Two hardened rails, 7 x 7 x 42 mm and 13 mm apart, guide the fingers of a small gripper, and this base carries them under the motor housing; heights are from its underside, which is flush with the rails'. Rollers push the rails outward at 4 mm height with up to about 860 N, the fingers between them are 7 mm high, and their 2.9 mm pins pass up through the base while travelling from 7 to 11 mm on each side of the axis. The housing seats at 10 mm with a 34 mm register 1.1 mm high and takes four M2.5 screws at ±16, ±10.5 mm through rails and base, a cam turns from 9.4 mm up with a 5 mm screw head reaching down to 8.4 mm, the rails must stay fixed when the slide is taken off, for which their tops have M2.5 threads at ±7.5, ±10.5 mm for screws with heads 5 mm wide and 1 mm high, and 1,500 are needed a year.

Screw friction is a poor way to hold rails that are pushed apart, so the rails lie against the walls of a 27 mm channel. Each wall is 35 mm long and 4.3 mm thick, but thinner at its rounded ends. With 860 N on the middle 27 mm, 3 mm from its root, it sees 2,580 / 83 = 31 MPa; the thin floor between the walls sees more. Bent alone, it is weakest across its slots, where 11 mm of its length are 1.3 mm thick, 8 mm are 0.6 mm and, outside the register, 7.6 mm are 2.5 mm: 17 mm4 in all. The upper edges of its ends would see 860 x 4.4 x 1.6 / 17 = 356 MPa, and 303 yields at about 240. So the base may take the full load only when screwed to the housing. The rails, far stiffer than the floor, then carry the moment to the housing screws: two to a rail, at 0.4 N m or about 800 N each and 5 mm inside the seat's outer edge, hold 8,000 N mm against 860 x 6 = 5,160. Stainless 303 is nearly three times as stiff as aluminium, and it machines well.

The blank is turned, with the 34 mm register bore, then milled from both sides. Both channel walls are finished in one set-up.

Height is short. The floor is 1.8 mm over the rails and 1.3 mm over the fingers, which get 0.5 mm of air. A recess for the cam's screw head leaves 0.6 mm at the centre.

Two slots 3.5 mm wide pass the pins. Four more screw holes, sunk 0.8 mm under the cam, hold the rails from inside, so the slide stays whole off the housing.

CAD program (CadQuery, mm):

```python
"""Guide holder. Steel base that shuts the cam pocket and carries both guides; its walls line them up and take the rollers' thrust. Origin: middle of its underside."""

import math
import cadquery as cq

BASE_Z = 4                      # underside of holder and guides, above the finger pins' lower ends
ADAPTER_Z = 14                  # the motor housing's seat on the holder, from the same level
EDGE = 0.2                      # broken edges
LEAD = 0.3                      # lead-in chamfers
BLOCK_D = 45
REGISTER_D = 34
HOLDER_H, HOLDER_L, HOLDER_W = ADAPTER_Z - BASE_Z, 41.6, 35.6
HOLDER_RECESS = 1.2
HEAD_RECESS_D, HEAD_RECESS_H = 8, 0.7               # under the shaft bolt
BEVEL_W, BEVEL_ANGLE = 2.8, 30
CHANNEL_W, CHANNEL_END = 27, 17.5                   # the walls end in a land at CHANNEL_END
TRACK_RELIEF = 0.5              # over the fingers
PIN_SLOT_W = 3.5
GUIDE_SIDE = 7
TRACK_W = CHANNEL_W - 2 * GUIDE_SIDE
SCREW_X = 16
SCREW_Y = 10.5
SCREW_HOLE = 2.9
RAIL_SCREW_X, RAIL_BORE_D, RAIL_BORE_H = 7.5, 5.5, 0.8  # two hold each guide to the holder, their heads within the cam pocket
PIN_CLOSED, STROKE = 7, 4       # each pin's distance from the axis, and its travel
UP = (True, True, False)

HOLDER_FLOOR = HOLDER_H - HOLDER_RECESS
HOLDER_BORE = [(REGISTER_D / 2 + LEAD, HOLDER_H), (REGISTER_D / 2, HOLDER_H - LEAD), (REGISTER_D / 2, HOLDER_FLOOR),
               (HEAD_RECESS_D / 2, HOLDER_FLOOR), (HEAD_RECESS_D / 2, HOLDER_FLOOR - HEAD_RECESS_H)]
BEVEL_H = BEVEL_W * math.tan(math.radians(BEVEL_ANGLE))

holder = (
    cq.Workplane("XZ")
    .polyline([(0, 0), (BLOCK_D / 2, 0), (BLOCK_D / 2, HOLDER_H - EDGE), (BLOCK_D / 2 - EDGE, HOLDER_H),
               *HOLDER_BORE, (0, HOLDER_BORE[-1][1])])
    .close()
    .revolve(360, (0, 0, 0), (0, 1, 0))
)

# flats, and the bevels along the lower edges
side = [(HOLDER_W / 2 - BEVEL_W, 0), (HOLDER_W / 2, BEVEL_H), (HOLDER_W / 2, HOLDER_H + 1)]
holder = holder.intersect(
    cq.Workplane("YZ")
    .polyline(side + [(-y, z) for y, z in reversed(side)])
    .close()
    .extrude(HOLDER_L / 2, both=True)
)

# channel, relief over the fingers, lands at the walls' ends
holder = (
    holder
    .cut(cq.Workplane("XY").box(BLOCK_D, CHANNEL_W, GUIDE_SIDE, centered=UP))
    .cut(cq.Workplane("XY").box(BLOCK_D, TRACK_W, GUIDE_SIDE + TRACK_RELIEF, centered=UP))
    .cut(
        cq.Workplane("XY")
        .rarray(BLOCK_D, 1, 2, 1)
        .box(BLOCK_D - 2 * CHANNEL_END, HOLDER_W, GUIDE_SIDE, centered=UP)
    )
)

# slots for the finger pins, and screw holes
holder = holder.cut(
    cq.Workplane("XY")
    .rarray(2 * PIN_CLOSED + STROKE, 1, 2, 1)
    .slot2D(STROKE + PIN_SLOT_W, PIN_SLOT_W)
    .extrude(HOLDER_H)
).cut(
    cq.Workplane("XY")
    .rarray(2 * SCREW_X, 2 * SCREW_Y, 2, 2)
    .circle(SCREW_HOLE / 2)
    .extrude(HOLDER_H)
)

# seats of the screws that hold the guides, sunk under the cam
holder = (
    holder
    .copyWorkplane(cq.Workplane("XY", origin=(0, 0, HOLDER_FLOOR)))
    .rarray(2 * RAIL_SCREW_X, 2 * SCREW_Y, 2, 2)
    .cboreHole(SCREW_HOLE, RAIL_BORE_D, RAIL_BORE_H)
)

result = holder
```
